Please design the hood over a SCARA robot's outer arm. It keeps hands off belts and motors, and our fitters lift it off for service. 600 a year, indoors. Heights count from the seam, x from the elbow axis toward the tool shaft at x 225.

- Seam: an oval, R62 about x −7 and R58 about x 225. Inside it the frame has a tongue 7 high, R58 and R53.2.
- Inside: motors up to +119 at x 78 (38 across at the top) and +106 at x 130; wiring up to 44 to each side as far as x 128, at +106.
- A connector panel at +125, x −26 to 76. Through the hood come a 26 mm socket at x 47, a 14 mm button at x 26, y −18, and four air fittings round x −3, within R19.
- Fixings: M3 threads in the panel at x 25 and 69; two M3 posts at x 192.5, y ±8, tops at +77.
- Collars of 40 mm on the shaft sink through the hood.

The hood needs inner bosses, a collar and many holes on a curved roof. Injection moulding in ABS gives all of them in one shot, with a 3 mm wall. A formed sheet would lack the bosses.

The roof is highest over the connector panel, at +142, and slopes down toward the shaft, following the motors. Around the shaft a scoop sinks to +80, and its floor rests on the two posts. Its hole is just over 44 mm, so the 40 mm collars pass during the stroke and the hood lifts off over them.

At the back, two screw bosses and a collar round the air fittings reach down to the panel at +125. The screws therefore clamp plastic against steel without bending the roof, and the fittings sit in a sunk well.

The sides lean inward going up, and all holes run vertically with draft. The mould can then part at the rim, without slides.

The part in FreeCAD (millimetres):

```python
"""Cover. Heights count from the robot's table: the brief's seam lies at 393."""

import math
import FreeCAD as App
import Part
from FreeCAD import Vector

OUTER_LENGTH = 225
DRAFT = math.tan(math.radians(2))
INNER_LOW = 300
SEAM = 393
COVER_ROWS = [(SEAM, -7, 62, OUTER_LENGTH, 58), (402, -6.9, 61.6, 224.5, 57), (411, -6.7, 61, 224, 56), (420, -6, 60.1, 223, 55), (429, -3.6, 58.4, 222, 54),
              (438, -0.2, 56.3, 220.5, 53), (447, 1.8, 54.8, 218.5, 52), (456, 2.3, 53.8, 216, 51), (465, 2.3, 52.9, 213.2, 50), (474, 2.3, 52, 210, 49),
              (486, 2.3, 50.8, 205.1, 47.8), (500, 2.3, 49.4, 198.6, 46.4), (515, 2.3, 47.9, 191, 44.9), (530, 2.3, 46.4, 183, 43.4), (545, 2.3, 44.9, 175, 41.9)]
COVER_WALL, ROOF_X, ROOF_TOP, ROOF_R, CROWN_R, SHOULDER_R = 3, -15, 535, 545, 200, 19
SCOOP_Z, SCOOP_R, SCOOP_LONG, SCOOP_BLEND, SHAFT_HOLE = 473, 25, 13, 2.5, 44
PANEL_Z = 518
WELL_X, WELL_R = -3, 20  # sunk air unions
USER_X, USER_SCREWS = 47, [(25, 533), (69, 527.5)]  # x, height of the seat
BUTTON = (26, -18)
COVER_POSTS = [(OUTER_LENGTH - 32.5, y) for y in (-8, 8)]


def oval(z, x0, r0, x1, r1):
    """Two arcs and their common tangents."""
    s = (r0 - r1) / (x1 - x0)
    c = math.sqrt(1 - s * s)
    a, b = Vector(x0 + r0 * s, r0 * c, z), Vector(x0 + r0 * s, -r0 * c, z)
    d, e = Vector(x1 + r1 * s, -r1 * c, z), Vector(x1 + r1 * s, r1 * c, z)
    return Part.Wire([
        Part.Arc(a, Vector(x0 - r0, 0, z), b).toShape(),
        Part.LineSegment(b, d).toShape(),
        Part.Arc(d, Vector(x1 + r1, 0, z), e).toShape(),
        Part.LineSegment(e, a).toShape(),
    ])


def lofted(rows, wall=0):
    return Part.makeLoft([oval(z, x0, r0 - wall, x1, r1 - wall) for z, x0, r0, x1, r1 in rows], True, False, False, 8)


def middle(edge):
    return edge.valueAt((edge.FirstParameter + edge.LastParameter) / 2)


def cover_dome(wall):
    """The cover's outer body, or with a wall the room in it."""
    centre, axis = Vector(ROOF_X, 0, ROOF_TOP - ROOF_R), Vector(0, 1, 0)
    points = [Vector(ROOF_X, y, ROOF_TOP - wall - y * y / (2 * CROWN_R)) for y in (70, 0, -70)]
    arc = Part.BSplineCurve()
    arc.interpolate(points)
    sides = Part.makePolygon([points[-1], Vector(ROOF_X, points[-1].y, INNER_LOW), Vector(ROOF_X, points[0].y, INNER_LOW), points[0]])
    crown = Part.Face(Part.Wire([arc.toShape()] + sides.Edges))
    crown.rotate(centre, axis, -25)

    dome = lofted(COVER_ROWS, wall).common(crown.revolve(centre, axis, 80))
    roof = max(dome.Faces, key=lambda f: f.CenterOfMass.z)
    dome = dome.makeFillet(SHOULDER_R - wall, roof.Edges)
    dome = dome.cut(lofted([(z, OUTER_LENGTH - SCOOP_LONG, r, OUTER_LENGTH, r) for z, r in ((SCOOP_Z - wall, SCOOP_R + wall), (SCOOP_Z + 30, SCOOP_R + wall + 1.5))]))
    if not wall:  # the scoop's rim blends into the roof
        rim = []
        for e in dome.Edges:
            if isinstance(e.Curve, Part.BSplineCurve):
                m = middle(e)
                if m.z > SCOOP_Z + 1 and math.hypot(m.x - OUTER_LENGTH + SCOOP_LONG / 2, m.y) < SCOOP_R + SCOOP_LONG:
                    rim.append(e)
        dome = dome.makeFillet(SCOOP_BLEND, rim)
    return dome


def cover_skin():
    """The cover as the mould's cavity forms it: its outside, with all holes."""
    skin = cover_dome(0)
    pins = [(SHAFT_HOLE / 2, SCOOP_Z - 22, SCOOP_Z + 2, OUTER_LENGTH, 0), (WELL_R, PANEL_Z - 1, ROOF_TOP + 1, WELL_X, 0), (14, PANEL_Z + 4, ROOF_TOP, USER_X, 0), (7.5, PANEL_Z + 6, ROOF_TOP, *BUTTON)]
    pins += [(1.7, SCOOP_Z - 4, SCOOP_Z + 1, x, y) for x, y in COVER_POSTS]
    for x, z in USER_SCREWS:
        pins += [(1.7, PANEL_Z - 1, z + 1, x, 0), (3.2, z, ROOF_TOP + 1, x, 0)]
    for r, low, high, x, y in pins:
        skin = skin.cut(Part.makeCone(r, r + (high - low) * DRAFT / 2, high - low, Vector(x, y, low)))
    return skin


def cover_room():
    room = cover_dome(COVER_WALL)
    for r, x in [(WELL_R + 2, WELL_X)] + [(3.6, x) for x, _ in USER_SCREWS]:  # collar and bosses that stand on the connector panel
        room = room.cut(Part.makeCone(r, r + (ROOF_TOP - PANEL_Z) * DRAFT, ROOF_TOP - PANEL_Z, Vector(x, 0, PANEL_Z)))
    return room


result = cover_skin().cut(cover_room())
Part.show(result)
```
